- Task: hold a bundle of heater and sensor leads away from a brass block at 200 °C, and keep tugs off their connections.
- Datum: the block's end, on its side face, at mid-height. "Out" is beyond the end, "in" is along the block.
- Block: two M4 threads at mid-height, 7 and 17 mm in, for button screws M4 × 10 with 0.9 mm lock washers. They need about 6 mm of thread.
- Leads: they run lengthwise at mid-height, in a 12 mm wide P-clip centred 37 mm out. The clip's M5 screw sits 11.5 mm to one side of the leads, above them on one jaw and below on the other. It is driven from the leads' side, without a loose nut.
- Load: a 50 N tug in any direction.
- Limits: 25 mm in, where the seam starts, and 60 mm out.
- Two per machine, 400 a year.

Heat should not follow the leads out, so the metal is stainless steel 304. A 20 × 3 mm strap passes about 16 × 0.00006 × 160 / 0.037 = 4 W to the clip, where brass would pass about 30 W.

A 50 N pull away from the block acts 44 mm from the nearer screw. At that 4.5 mm hole, 15.5 mm of width is left: 2,200 / (15.5 × 3² / 6) = 95 MPa. Hot 304 yields at roughly 125 MPa. A 2 mm strap would reach 213 MPa and bend.

The clip's screw lies outside a 20 mm strap, so a 14 mm wide ear carries it and the leads stay at mid-height. The ear's hole is tapped M5, which saves the nut.

Everything lies in one flat outline, 68 × 28.5 mm, laser cut with no bends. Turned over, the same piece puts the ear on the other side for the second jaw. The corners are rounded to 3 mm, and tumbling takes off the burrs.

The model, in CadQuery:

```python
"""Lead bracket. Flat about z = 0; the ear for the clip points to +y.

The block's end is at x = -175, with out towards -x; its mid-height is at y = 0.
"""

import cadquery as cq

SCREW = 5
BRACKET_W, BRACKET_T, BRACKET_EDGE, BRACKET_R = 20, 3, 7, 3  # carries the lead clip away from the hot brass
BRACKET_X = (-168, -158)
BRACKET_HOLE = 4.5
CLIP_X = -212
CLIP_REACH = 11.5

bracket = (
    cq.Workplane("XY", origin=(0, 0, -BRACKET_T / 2))
    .moveTo((CLIP_X + BRACKET_X[1]) / 2, 0)
    .rect(BRACKET_X[1] - CLIP_X + 2 * BRACKET_EDGE, BRACKET_W)
    .extrude(BRACKET_T)
    .moveTo(CLIP_X, CLIP_REACH)
    .rect(2 * BRACKET_EDGE, 2 * BRACKET_EDGE)
    .extrude(BRACKET_T)
    .edges("|Z")
    .fillet(BRACKET_R)
)
bracket = (
    bracket.faces(">Z")
    .workplane(origin=(0, 0, 0))
    .pushPoints([(x, 0) for x in BRACKET_X])
    .hole(BRACKET_HOLE)
)
bracket = (
    bracket.faces(">Z")
    .workplane(origin=(0, 0, 0))
    .pushPoints([(CLIP_X, CLIP_REACH)])
    .hole(SCREW)
)

result = bracket
```
